In a robot's forearm one motor sits behind another, and its drive has to pass the front one. This shaft links the rear gear to a coupling ahead.

Zero is the rear face of an 8 × 22 × 7 mm ball bearing, which sits from 0 to 7 mm; forward is positive. Behind it, from 0 to -11 mm, a gear with an 8 mm bore is pressed against the bearing's inner ring by an M3 screw and washer. In front, a disc coupling with 8 mm bore starts at 142 mm, and the next shaft's end inside it lies at 154.5 mm. Gear and coupling have keyways for 2 × 2 × 8 mm keys.

The front motor's flange comes within 6.4 mm of the axis. Peak torque is 1.8 N m, reversing, up to 3,300 rpm. 120 a year.

The motor flange allows a radius below 6.4 mm, so the long middle is 10 mm in diameter and passes with 1.4 mm to spare. Over its 135 mm it winds up by only 0.18° at 1.8 N m. Its first whirling speed is near 58,000 rpm, far above use.

Both ends are 8 mm. The rear one runs from -10.5 to 7 mm, and its shoulder stops the bearing. It ends 0.5 mm inside the gear's face, so the screw clamps gear and bearing ring against that shoulder. An M3 hole with 8 mm of thread takes the screw. The front end reaches 10.5 mm into the coupling, 2 mm short of the next shaft.

Each end has a round-ended keyseat 1.2 mm deep. Plain torsion in the 8 mm section is 16 × 1,800 / (π × 8³) = 18 MPa, which leaves 42CrMo4 ample room for the notch. Both ends are turned from bright 10 mm bar in a collet.

CAD program (CadQuery, mm):

```python
"""J6 drive shaft. z points forward along its axis, and the ball bearing's rear face, the brief's zero, is z = -222."""

import math
import cadquery as cq

PITCH = {3: 0.5, 4: 0.7, 5: 0.8, 6: 1, 8: 1.25, 10: 1.5, 12: 1.75, 16: 2, 20: 2.5}
TAP_DRILL = {3: 2.5, 4: 3.3, 5: 4.2, 6: 5, 8: 6.8, 10: 8.5, 12: 10.2, 16: 14, 20: 17.5}
DRILL_POINT = 140
KEYS = {2: (0.8, 1), 3: (1.2, 1.4), 5: (2, 2.3), 6: (2.5, 2.8), 10: (3, 3.3)}  # DIN 6885, by width: how far the key stands proud, and the depth of the hub's keyway


def turned(d, z0, z1, chamfered, edge=0.3):
    """A cylinder from z0 to z1, with the chosen end faces chamfered."""
    return cq.Workplane("XY", origin=(0, 0, z0)).circle(d / 2).extrude(z1 - z0).faces(chamfered).chamfer(edge)


def tap_hole(z, size, thread):
    """A tapped blind hole that goes up from z."""
    d, depth = TAP_DRILL[size], thread + 2 * PITCH[size]
    point = d / 2 / math.tan(math.radians(DRILL_POINT / 2))
    return (
        cq.Workplane("XZ", origin=(0, 0, z))
        .polyline([(0, 0), (size / 2, 0), (size / 2, thread), (d / 2, thread), (d / 2, depth), (0, depth + point)])
        .close()
        .revolve(360, (0, 0), (0, 1))
    )


SPUR_WHEEL_Z0, SPUR_WHEEL_Z1 = -68, -58
PINION_SHAFT = 10
TAIL_Z = SPUR_WHEEL_Z1 + 1
TAIL_D, TAIL_KEY, TAIL_KEY_LENGTH, TAIL_END = 8, 2, 8, SPUR_WHEEL_Z0 + 0.5
TAIL_KEY_Z = (TAIL_Z + TAIL_END) / 2

J6_SETBACK = 165  # the J6 motor lies behind the J5 motor
SHAFT_BEARING = (8, 22, 7)
COUPLING_BACK = TAIL_Z - 23
J6_SHAFT_COLLAR, J6_SHAFT_FRONT = TAIL_Z + SHAFT_BEARING[2] - J6_SETBACK, COUPLING_BACK + TAIL_Z - TAIL_END
J6_SHAFT_KEYS = [(COUPLING_BACK + J6_SHAFT_FRONT) / 2, TAIL_KEY_Z - J6_SETBACK]


def make_shaft_key(z):
    return (
        cq.Workplane("YZ", origin=(TAIL_D / 2 + KEYS[TAIL_KEY][0] - TAIL_KEY, 0, z))
        .slot2D(TAIL_KEY_LENGTH, TAIL_KEY, 90)
        .extrude(TAIL_KEY)
    )


shaft = (
    turned(PINION_SHAFT, J6_SHAFT_COLLAR, COUPLING_BACK, "|Z")
    .union(turned(TAIL_D, TAIL_END - J6_SETBACK, J6_SHAFT_COLLAR, "<Z"))
    .union(turned(TAIL_D, COUPLING_BACK, J6_SHAFT_FRONT, ">Z"))
)
for key_z in J6_SHAFT_KEYS:
    shaft = shaft.cut(make_shaft_key(key_z))
shaft = shaft.cut(tap_hole(TAIL_END - J6_SETBACK, 3, 8))

result = shaft
```
